Seal the joint between the lid plate of an outdoor electronics housing and the flat rim below it. The plate comes off for service and goes back on the same seal.

Sizes from the plate's centre:
- Plate: 300 x 320 mm with 8 mm corner radii.
- Opening in the rim, and the recess in the plate above it: 260 x 280 mm.
- The plate rests on six round spacers, 8 mm in diameter, at ±141 mm across and 0 and ±151 mm along. They fix the gap at 3.5 mm. An M4 screw runs down through each into a tapped through hole in the rim, with a bonded seal under its head.
- A 4 mm dowel crosses the gap at -60 mm across and 151 mm along.
- The rim has a dressed weld seam and is not perfectly flat.
- Showers and dust, IP54.
- Ten housings a year, one seal in each.

The spacers carry the plate, so the seal only has to fill a 3.5 mm gap over an uneven rim. Soft closed-cell foam does that with little force. I take it 5 mm thick, which is squeezed by 30 %. That follows the weld seam and leaves some spring for the next closing.

It is one closed frame cut from sheet, 298 x 318 mm outside, so it stays 1 mm inside the plate's edge. The band is 16 mm wide and ends 3 mm short of the opening, so it doesn't hang into it.

The spacers lie in the middle of the band. Their 8 mm holes leave 4 mm of foam on either side, which keeps water in the gap away from the screws. Rain that runs down past a screw's head would bypass the foam through the spacer's bore, so the bonded seals under the heads must stay in place. The same holes hold the spacers in place while the plate is lowered. A 4.5 mm hole passes the dowel.

The model, in CadQuery:

```python
"""Plate gasket."""

import cadquery as cq

PLATE_W = 300
PLATE_L = 320
PLATE_R = 8
PLATE_EDGE = 9
PLATE_GASKET_T = 5
PLATE_GASKET_W = 16
STOP_D = 8
PLATE_SCREWS = [(sx * (PLATE_W / 2 - PLATE_EDGE), k * (PLATE_L / 2 - PLATE_EDGE)) for sx in (-1, 1) for k in (-1, 0, 1)]
PLATE_KEY_AT = (-60, PLATE_L / 2 - PLATE_EDGE)
CLEAR = {3: 3.4, 4: 4.5, 5: 5.5, 6: 6.6, 8: 9}

opening = (
    cq.Workplane("XY")
    .rect(PLATE_W - 2 - 2 * PLATE_GASKET_W, PLATE_L - 2 - 2 * PLATE_GASKET_W)
    .extrude(PLATE_GASKET_T)
    .edges("|Z")
    .fillet(6)
)

gasket = (
    cq.Workplane("XY")
    .rect(PLATE_W - 2, PLATE_L - 2)
    .extrude(PLATE_GASKET_T)
    .edges("|Z")
    .fillet(PLATE_R - 1)
    .cut(opening)
    .faces(">Z")
    .workplane(origin=(0, 0, 0))
    .pushPoints(PLATE_SCREWS)
    .hole(STOP_D)
    .faces(">Z")
    .workplane(origin=(0, 0, 0))
    .pushPoints([PLATE_KEY_AT])
    .hole(CLEAR[4])
)

result = gasket
```
